One of two uprights that guide a column of microplates, this panel must bound their length (127.76 mm, at most 128.26) and one long side, while leaving 70 mm of the 85.48 mm short sides free for a gripper. The column starts 63 mm above the panel's foot and needs at least 530 mm of guide; below it the panel bolts to a pedestal with a tongue 128.5 mm wide and 7.3 mm deep and M5 threads at heights 51 (±54 from the middle), 47 and 17 (middle) and 6 (±33.5). A carrying handle 18 mm wide, with two M5 screws 100 mm apart that reach 10 mm into the panel, must fit on either side of the outer face and bear 300 N; the panel should weigh under 2 kg, is wiped with ethanol, and 400 are made a year.

Length and one side in a single piece means a channel: a 12 mm web with lips 7 mm high, 128.6 mm apart. Powder coat brings that to 128.46 mm, so the largest plate keeps 0.20 mm. The lowest 63 mm of the channel is masked and stays bare: coated, it would be 0.04 mm too narrow for the pedestal's 128.5 mm tongue; bare, it has 0.10 mm to spare. The lips cover little enough of the short sides to leave 79 mm free.

The web is 12 mm so that the handle's screws, 10 mm deep, stop short of the guide face. Solid, the panel would weigh about 2.9 kg. Three windows of 163 x 90 mm bring it to 1.5 kg and leave stiles 22.5 mm wide, each with a pair of handle holes.

It is milled from 6063-T6 bar, roughed and released before finishing, because opening the windows lets the bar move. Window edges are rounded to 2 mm for the coat. At the top the web leads in by 2.5 mm and the lips flare by 1.5 mm, both at 30 degrees. The 650 mm length gives 587 mm of guide.

CAD program (CadQuery, mm):

```python
"""Window panel, lying on its outer face: x is the height above the foot, y runs across from the middle, z inward."""

from math import radians, tan
import cadquery as cq

NEST_L = 128.6
LEAD_ANGLE, LEAD_DEPTH = 30, 2.5
LEAD_L = LEAD_DEPTH / tan(radians(LEAD_ANGLE))
THREAD_D = 5
CLEAR_D = 5.5
CBORE_D = 9.5
PANEL_L, PANEL_T = 650, 19
LEAD_X = PANEL_L - LEAD_L
CORNER_R, RIM_R = 6, 2
RELIEF_DEPTH = 0.5  # between the two feet
UPPER_SCREWS = [(51, -54), (51, 54), (47, 0), (17, 0)]
LOW_SCREW_H = 6
WINDOW_PANEL_W, WINDOW_WEB, WINDOW_RELIEF_W = 135, 12, 86
LIP_R = 1
LIP_FLARE = 1.5  # lead-in on the lips' inner faces
FLARE_X = PANEL_L - LIP_FLARE / tan(radians(LEAD_ANGLE))
WINDOW_L, WINDOW_W, WINDOW_SILL, WINDOW_BAR, WINDOW_COUNT = 163, 90, 68, 30, 3
WINDOW_XS = [WINDOW_SILL + WINDOW_L / 2 + i * (WINDOW_L + WINDOW_BAR) for i in range(WINDOW_COUNT)]
WINDOW_SCREWS = UPPER_SCREWS + [(LOW_SCREW_H, side * 33.5) for side in (-1, 1)]
WINDOW_SEAT = 5.5
HANDLE_PITCH, HANDLE_Y = 100, 56
HANDLE_X = WINDOW_SILL + WINDOW_L + WINDOW_BAR / 2
HANDLE_HOLES = [(HANDLE_X + i * HANDLE_PITCH / 2, j * HANDLE_Y) for j in (1, -1) for i in (-1, 1)]

relief = (
    cq.Workplane("XY")
    .center(RELIEF_DEPTH - CORNER_R, 0)
    .slot2D(WINDOW_RELIEF_W + CORNER_R, 2 * CORNER_R, 90)
    .extrude(PANEL_T)
)
panel = (
    cq.Workplane("XY")
    .box(PANEL_L, WINDOW_PANEL_W, PANEL_T, centered=(False, True, False))
    .cut(relief)
)
panel = panel.edges("|X").edges("<Z").fillet(RIM_R)
panel = panel.edges("|X").edges(">Z").fillet(LIP_R)

# Channel; at the top the lips flare, and the web's lead-in runs from lip to lip
web = (
    cq.Workplane("XZ")
    .polyline([(0, 0), (PANEL_L, 0), (PANEL_L, WINDOW_WEB - LEAD_DEPTH), (LEAD_X, WINDOW_WEB), (0, WINDOW_WEB)])
    .close()
    .extrude(WINDOW_PANEL_W, both=True)
)
channel = (
    cq.Workplane("XY")
    .polyline([
        (0, -NEST_L / 2),
        (FLARE_X, -NEST_L / 2),
        (PANEL_L, -NEST_L / 2 - LIP_FLARE),
        (PANEL_L, NEST_L / 2 + LIP_FLARE),
        (FLARE_X, NEST_L / 2),
        (0, NEST_L / 2),
    ])
    .close()
    .extrude(PANEL_T)
    .cut(web)
)
panel = panel.cut(channel)

# Windows, rounded on both sides
windows = (
    cq.Workplane("XY")
    .pushPoints([(x, 0) for x in WINDOW_XS])
    .rect(WINDOW_L, WINDOW_W)
    .extrude(WINDOW_WEB)
    .edges("|Z")
    .fillet(CORNER_R)
)
window_edges = cq.selectors.BoxSelector(
    (WINDOW_SILL - 1, -WINDOW_W / 2 - 1, -1),
    (PANEL_L - 1, WINDOW_W / 2 + 1, WINDOW_WEB + 1),
    boundingbox=True,
)
panel = panel.cut(windows).edges(window_edges).edges("not |Z").fillet(RIM_R)

result = (
    panel.faces("<Z")
    .workplane(origin=(0, 0, 0))
    .pushPoints(WINDOW_SCREWS)
    .cboreHole(CLEAR_D, CBORE_D, WINDOW_SEAT)
    .pushPoints(HANDLE_HOLES)
    .hole(THREAD_D)
)
```
